- Keeps the lock lever of a folding drone arm shut until a finger lifts it.
- Datum: the catch's pivot, a 4 mm pin fixed across the lever; x points outward along the arm, z up.
- It works in a slot 12.4 mm wide in the lever. The slot's roof is at z 4.5 and ends at x 15.
- It hooks under a ledge on the arm: end face at x 2, top at z -5, underside at z -8, 3 mm deep. The arm's surface under the ledge is at z -11.5.
- A coil spring 6 mm in diameter stands at x 10 between z -6 and the lever at z 6. It pushes with 12 N when hooked and about 22 N when open.
- A gloved finger must reach it beyond the lever's end, with less than 10 N.
- Rain and dust; 600 a year.

The catch is a flat profile, so it is milled from 6061 bar, 12 mm wide for 0.2 mm of play each side in the slot.

Its tooth reaches 1.7 mm under the ledge with 0.3 mm of clearance below it. The spring pushes the outer end down, which swings the tooth inward, until a flat on the inner end meets the slot's roof. Lifting the tip turns the catch about 17°, where its upper face meets the roof's outer edge. The tooth, 8 mm below the pivot, then moves some 2.4 mm and is clear.

The tip lies 30 mm from the pivot, three times the spring's distance, so the finger feels 4 N at first. As the catch opens, the spring's foot swings outward and its distance grows to nearly 11 mm, so the finger feels about 8 N when open. The tip is 3 mm thick. A 6.5 mm blind hole keeps the spring in place and is drilled in a set-up of its own.

CAD program (CadQuery, mm):

```python
"""Lever catch. x runs outward from the joint face of the arm's fold and z up from the axis of the arm's tube, so the pivot is at x 50, z 36.5."""

from math import acos, sin, tan
import cadquery as cq

PIN_PLAY = 0.05
SOCKET_OD = 50
OUTER_SOCKET_L = 52
RIB_W = 12
RIB_Z = 41
PIN_D = 4
NOSE_UNDER = 28.5
NOSE_TOP = 31.5
LEVER_ROOF = RIB_Z
LEVER_END = 65
CATCH_X, CATCH_Z, CATCH_TIP, CATCH_TIP_Z, CATCH_TIP_T, CATCH_BITE = 50, 36.5, 80, 36, 3, 1.7
SPRING_X = 60
SPRING_FROM = 30.5
SPRING_SEAT_D = 6.5


def outline(*corners):
    """A closed profile on XZ through corners (x, y) or (x, y, radius), the first of them sharp."""
    points = [cq.Vector(c[0], c[1]) for c in corners]
    profile = cq.Workplane("XZ").moveTo(*corners[0])
    for k, corner in enumerate(corners[1:], 1):
        here = points[k]
        if len(corner) == 2:
            profile = profile.lineTo(here.x, here.y)
            continue
        a, b = (points[k - 1] - here).normalized(), (points[(k + 1) % len(points)] - here).normalized()
        half = acos(a.dot(b)) / 2
        reach = corner[2] / tan(half)
        start, end = here + a * reach, here + b * reach
        middle = here + (a + b).normalized() * (corner[2] / sin(half) - corner[2])
        profile = profile.lineTo(start.x, start.y).threePointArc((middle.x, middle.y), (end.x, end.y))
    return profile.close()


def catch_side():
    tooth, under, throat = OUTER_SOCKET_L - CATCH_BITE, NOSE_UNDER - 0.3, OUTER_SOCKET_L + 1.8
    return outline((CATCH_X - 8, LEVER_ROOF), (CATCH_X - 8, CATCH_Z + 1, 1), (CATCH_X - 3, NOSE_TOP + 1, 3), (throat, NOSE_TOP + 1, 1.6), (throat, under, 1.6), (tooth, under),
                   (tooth, under - 0.6), (tooth + 2.2, SOCKET_OD / 2 + 0.4), (LEVER_END - 2, SOCKET_OD / 2 + 0.4, 3), (LEVER_END + 3, CATCH_Z - 4, 4.5),
                   (CATCH_TIP, CATCH_TIP_Z, 1), (CATCH_TIP, CATCH_TIP_Z + CATCH_TIP_T, 1), (LEVER_END + 6, CATCH_Z, 6),
                   (CATCH_X + 6, CATCH_Z, 2), (CATCH_X + 3, LEVER_ROOF - 1, 2), (CATCH_X - 3, LEVER_ROOF))


pin_hole = cq.Workplane("XZ").moveTo(CATCH_X, CATCH_Z).circle((PIN_D + PIN_PLAY) / 2).extrude(RIB_W, both=True)
spring_seat = cq.Workplane("XY", origin=(SPRING_X, 0, SPRING_FROM)).circle(SPRING_SEAT_D / 2).extrude(10)

result = catch_side().extrude(RIB_W / 2, both=True).cut(pin_hole).cut(spring_seat)
```
